A clear pane in a machine guard is 5 mm thick and rattles unless its upright edges are held. We want something that sits in the slot of the aluminium upright and grips the pane: four a cell, 400 a year.

Measure depth from the upright's face. The slot's mouth is 8.2 wide and its lips are 2.2 thick; behind them it widens to 16.5, and its floor is at 9. The pane's edge enters to a depth of 5. That edge is straight for 355 mm and curves away at both ends, within an opening 385 high.

It is pushed in by hand from the front of the slot, before the pane arrives. It should cover the gap on both sides of the pane, and stay in place when the pane is drawn out for cleaning.

One constant section does the whole job, so it is an extrusion, cut to length. EPDM is soft enough to be pressed in by thumb and to hold a pane without scratching it.

The section is a channel with a groove 5 mm wide, its floor 5 mm below the upright's face. Under that lie 1.5 mm of rubber, so the strip ends at 6.5 mm and clears the slot's floor.

Plain walls would not grip: 5 mm of pane and two walls of 1.6 mm just fill the 8.2 mm mouth, with no squeeze, and a sheet 5% thin would have 0.25 mm of play and rattle. So the inner edge of each flap has a rounded bead 0.4 mm high along its whole length, which leaves 4.2 mm between the two for the pane to press apart. The thin sheet, at 4.75 mm, still presses them 0.55 mm apart.

Outside, barbs behind the lips are 9.2 mm wide against the 8.2 mm mouth. They taper to 7.6 mm at the bottom, so the strip enters easily and then holds by 0.5 mm a side. Once the pane is in, the walls cannot fold inward and the barbs are locked. Two flaps on the face, 11 mm across, cover the gap.

The length is 345 mm, 10 mm less than the pane's straight edge, so the groove is filled from end to end.

CAD program (CadQuery, mm):

```python
"""Short glazing strip."""

import cadquery as cq

CELL_WIDTH = 1000
PROFILE = 30
SLOT = 8.2
SLOT_LIP = 2.2
GUARD_TOP = 1710
OVERHANG = 180
STUB_Z = 1280
TOP_RAIL_Z = GUARD_TOP - PROFILE / 2
SPAN_X = CELL_WIDTH - 2 * PROFILE
STUB = OVERHANG - PROFILE
PANE = 5
PANE_GRIP = 5

WING_PANE = (STUB, TOP_RAIL_Z - STUB_Z - PROFILE)


def symmetric(half):
    return half + [(x, -y) for x, y in half[::-1]]


GLAZING = symmetric([
    (-PANE_GRIP, PANE / 2), (1.5, PANE / 2), (1, 5.5), (0, 5.5), (0, SLOT / 2), (-SLOT_LIP, SLOT / 2), (-SLOT_LIP, 4.6),
    (-PANE_GRIP - 1.5, 3.8)
])
# A round bead on the inner edge of each flap grips the pane: diameter, height over the groove's wall, and place out from the upright's face
BEAD, BEAD_HEIGHT, BEAD_X = 1.2, 0.4, 0.8
GLAZING_LENGTHS = {"Long glazing strip": SPAN_X - 40, "Short glazing strip": WING_PANE[1] - 40}
points = GLAZING
length = GLAZING_LENGTHS["Short glazing strip"]

beads = (
    cq.Workplane("XY", origin=(0, 0, -length / 2))
    .pushPoints(symmetric([(BEAD_X, PANE / 2 - BEAD_HEIGHT + BEAD / 2)]))
    .circle(BEAD / 2)
    .extrude(length)
)

result = (
    cq.Workplane("XY", origin=(0, 0, -length / 2))
    .polyline(points)
    .close()
    .extrude(length)
    .union(beads)
)
```
